A soft silicone cuff, 2 mm thick, is pushed over a rigid pipe 28 mm across inside a pool cleaner, and this part keeps it there without leaks. The cuff has a plain stretch 8 mm long for it, ending in a shoulder 1.3 mm high on the side away from the pipe's free end. The part is slid on from the pipe's free end, by hand.

Each beat of the valve stops 0.11 kg of water moving at 2.2 m/s in the pipe, four or five times a second, and tugs at the joint. Pipe and cuff are then fed together through a mouth 49.6 mm across. It stays under chlorinated water. Make 30,000 a year.

Four or five tugs a second would work a merely stretched cuff loose, so a closed ring squeezes it on the pipe. A screw clip would do the same with more pieces and a tool.

The bore is 31.4 mm. Round a 28 mm pipe that leaves 1.7 mm for 2 mm of silicone, a squeeze of 15%, which seals and can still be pushed on by hand. The leading edge is opened by about 0.55 mm over its first millimetre, so that it rides over the rubber instead of rolling it up.

It is 8 mm long, to fill the cuff's plain stretch as far as the shoulder. The wall is about 2 mm, and at 35.6 mm across it passes the 49.6 mm mouth easily. It is moulded in PP, which withstands chlorine, in a two-plate tool that parts at the leading face, from which bore and outside both narrow.

The model, in CadQuery:

```python
"""Retaining ring. Squeezes the silicone cuff onto the pipe. It lies along z from 184 to 192, with its leading edge at 184."""

import cadquery as cq

RUBBER_T = 2
CONDUIT_D = 28
CLAMP_S = (184, 192)

bore, (s0, s1) = CONDUIT_D / 2 + 0.85 * RUBBER_T, CLAMP_S

# A section (radius, z) turned about the z axis
clamp = (
    cq.Workplane("XZ")
    .polyline([(bore + 0.6, s0), (bore + 2.1, s0), (bore + 2, s1), (bore - 0.05, s1), (bore + 0.05, s0 + 1)])
    .close()
    .revolve(360, (0, 0, 0), (0, 1, 0))
    .faces(">Z")
    .edges(cq.selectors.RadiusNthSelector(-1))
    .fillet(0.5)
)

result = clamp
```
